An oven's insulated vessel, 50 kg, is slid into its cabinet from behind on two parallel runners fixed to the floor. They then lead its weight to the feet. Measure back from the cabinet's front and up from the floor's upper face.

- Feet are screwed on at 50 and 515, under the runner's centre line. Their nuts, 11 across and 4 high, and screw ends, 5 high, stand up from the floor.
- A sheet lap covers the floor up to 16. The floor's rear flange has its inner face at 548 and is 15 high; the vessel must pass over it.
- Two cross supports rest on top, at 23 to 97 and 422 to 496. The rear one is held by M6 screws from above, at 432 and 486.
- Load: 125 N midway between the feet while sliding; 400 N in use, near the feet.
- Dry, indoors. 600 a year.

The runner has to bridge the foot nuts, clear a 15 mm flange and stay stiff between feet 465 apart. A hat section does all three from one strip of 1 mm DC01, laser-cut and bent four times.

It is 16 high, so the load passes 1 mm above the rear flange. Inside it is 20 wide and 15 high, which covers the nuts and screw ends. The feet spread to 46 overall and give flat strips for spot welds to the floor.

With 125 N at mid-span the bending stress is 125 × 465 / 4 / 370 mm³ = 39 MPa, without counting the floor's help.

It runs from 22 to 543, clear of the front lap by 6 and of the rear flange by 5. Two 8.7 holes in the crown take M6 clinch nuts from below, since nobody can hold a loose nut in there once it is welded down.

The part in FreeCAD (millimetres):

```python
"""Runner."""

import FreeCAD as App
import Part
from FreeCAD import Vector

CLINCH = {4: (5.4, 7.9, 2), 6: (8.7, 11, 4)}  # shank, body, height
SHEET = 1
FOOT_XS, FOOT_YS = (160, 815), (50, 515)
RUNNER_W, RUNNER_H, RUNNER_FEET, RUNNER_END = 22, 16, 46, 28  # a hat section over each pair of feet, higher than the base's rear flange
CHAMBER_D = 368
WALL = 3
VESSEL_END = CHAMBER_D + WALL
RIB_H = 40
LEG_L = 52
LEG_Y = 60
LEG_PAD_T = 3
SPACER_H = 10
SUPPORT_W = 34
SUPPORT_FOOT = 20
SUPPORT_HOLES = [(x, s * (SUPPORT_W + SUPPORT_FOOT) / 2) for x in FOOT_XS for s in (-1, 1)]
STAND_Y = VESSEL_END + RIB_H + LEG_PAD_T + LEG_L + SPACER_H
SUPPORT_YS = (LEG_Y, STAND_Y - SUPPORT_W / 2)
SUPPORT_SCREWS = [(x, SUPPORT_YS[1] + v) for x, v in SUPPORT_HOLES]


def outline(points, radii):
    """Face inside a closed line with square corners, each rounded to its radius (0 keeps it sharp)."""
    starts, mids, ends = [], [], []
    for k, (p, r) in enumerate(zip(points, radii)):
        back = (points[k - 1] - p).normalize() * r
        ahead = (points[(k + 1) % len(points)] - p).normalize() * r
        centre = p + back + ahead
        starts.append(p + back)
        mids.append(centre + (p - centre) * (0.5 ** 0.5))
        ends.append(p + ahead)
    edges = []
    for k, r in enumerate(radii):
        edges.append(Part.LineSegment(ends[k - 1], starts[k]).toShape())
        if r:
            edges.append(Part.Arc(starts[k], mids[k], ends[k]).toShape())
    return Part.Face(Part.Wire(edges))


def bent(points, t, r):
    """Section of sheet with square bends of inside radius r. The metal lies to the left of the line through the points."""
    path = [Vector(x, 0, z) for x, z in points]
    ways = [(b - a).normalize() for a, b in zip(path, path[1:])]
    lefts = [Vector(-w.z, 0, w.x) * t for w in ways]
    other = [p + a + b for p, a, b in zip(path, [Vector(), *lefts], [*lefts, Vector()])]
    path_radii, other_radii = [0] * len(path), [0] * len(path)
    for k in range(1, len(path) - 1):
        outer, inner = (path_radii, other_radii) if lefts[k - 1].dot(ways[k]) > 0 else (other_radii, path_radii)
        inner[k] = r
        outer[k] = r + t
    return outline(path + other[::-1], path_radii + other_radii[::-1])


def hat(w, h, feet, t, r=None):
    """A hat section on its feet: w over the crown, h high, and feet overall."""
    return bent([(feet / 2, t), (w / 2, t), (w / 2, h), (-w / 2, h), (-w / 2, t), (-feet / 2, t)], t, r or t)


start, end = FOOT_YS[0] - RUNNER_END, FOOT_YS[1] + RUNNER_END
section = hat(RUNNER_W, RUNNER_H, RUNNER_FEET, SHEET).translated(Vector(0, start, 0))
runner = section.extrude(Vector(0, end - start, 0))
holes = [Part.makeCylinder(CLINCH[6][0] / 2, RUNNER_H, Vector(0, y, 0)) for x, y in SUPPORT_SCREWS if x == FOOT_XS[0]]

result = runner.cut(holes)
Part.show(result)
```
